Users of a cabinet lock see from this piece whether their card was accepted. It brings red or green light from lamps on a circuit board to the rounded top of the lock's cover.

Measure Z from the door's face and Y from the spindle's axis.
- Board front: Z 6. The lamps lie at Y 123 in a space 22 mm wide and 1.6 mm high.
- Cover: outer radius 11 mm and inner radius 8.8 mm about Y 116.7, Z 17.45.
- Slot in the cover: rounded ends, 27.4 × 2.4 mm at the outside, centred at Y 123, widening inwards by 0.6° a side.
- Opening behind the cover: 30 mm wide at the front, narrowing to 29.4 mm at the board.
- Must end flush with the cover and not be pushed out through it.
- Indoors, 5 to 45 °C; 20,000 a year.

The light has to travel about 20 mm from board to surface, so the piece is a solid bar of clear polycarbonate, moulded in a polished tool. It follows the slot's section with 0.1 mm of play and thickens towards the lamps, which gives draft in the same direction as it is fitted.

The outer end is cut to the cover's own 11 mm radius and lies flush. Behind the cover the bar is 0.8 mm wider at each end. These ears stop at a radius of 8.75 mm, just inside the cover's 8.8 mm, so the bar can't be pulled or pushed out to the front.

At the board a notch 22 mm wide and 1.6 mm high clears the lamps. The bar stands on the two feet that remain, and the board keeps it from being pressed in.

The model, in CadQuery:

```python
"""Light bar."""

from math import cos, radians, tan
import cadquery as cq

WALL = 2.2
LENGTH = 274.64
WIDTH = 44.45
HEIGHT = 28.45
FOOT = -146
TOP, TOP_R, TOP_DRAFT = FOOT + LENGTH, 11, 3
BEND_Z = HEIGHT - TOP_R
BEND_Y = TOP - BEND_Z * tan(radians(TOP_DRAFT)) - TOP_R / cos(radians(TOP_DRAFT))
LIGHT_W, LIGHT_T, LIGHT_Y = 27.2, 2.2, 123
WINDOW_HALF = 15
LAMP_ROOM = (22, 1.6)
BOARD_Z = 4.4
BOARD_T = 1.6
BOARD_TOP = BOARD_Z + BOARD_T


def light_slot(half):
    """The light bar's section; it thickens toward the lamps."""
    return (
        cq.Workplane("XY", origin=(0, LIGHT_Y, BOARD_TOP))
        .slot2D(2 * half + 0.4, LIGHT_T + 0.4)
        .extrude(HEIGHT - BOARD_TOP, taper=0.6)
    )


def bend(r):
    """The room under the rounded top, across the whole width."""
    return (
        cq.Workplane("YZ", origin=(0, BEND_Y, BEND_Z - 10))
        .slot2D(20 + 2 * r, 2 * r, 90)
        .extrude(WIDTH, both=True)
    )


# the lens, then ears behind the cover
lens = light_slot(LIGHT_W / 2).intersect(bend(TOP_R))
ears = light_slot(WINDOW_HALF - 0.6).intersect(bend(TOP_R - WALL - 0.05))

# room for the lamps
lamp_room = (
    cq.Workplane("XY", origin=(0, LIGHT_Y, BOARD_TOP))
    .rect(LAMP_ROOM[0], 6)
    .extrude(LAMP_ROOM[1], taper=5)
)

result = lens.union(ears).cut(lamp_room)
```
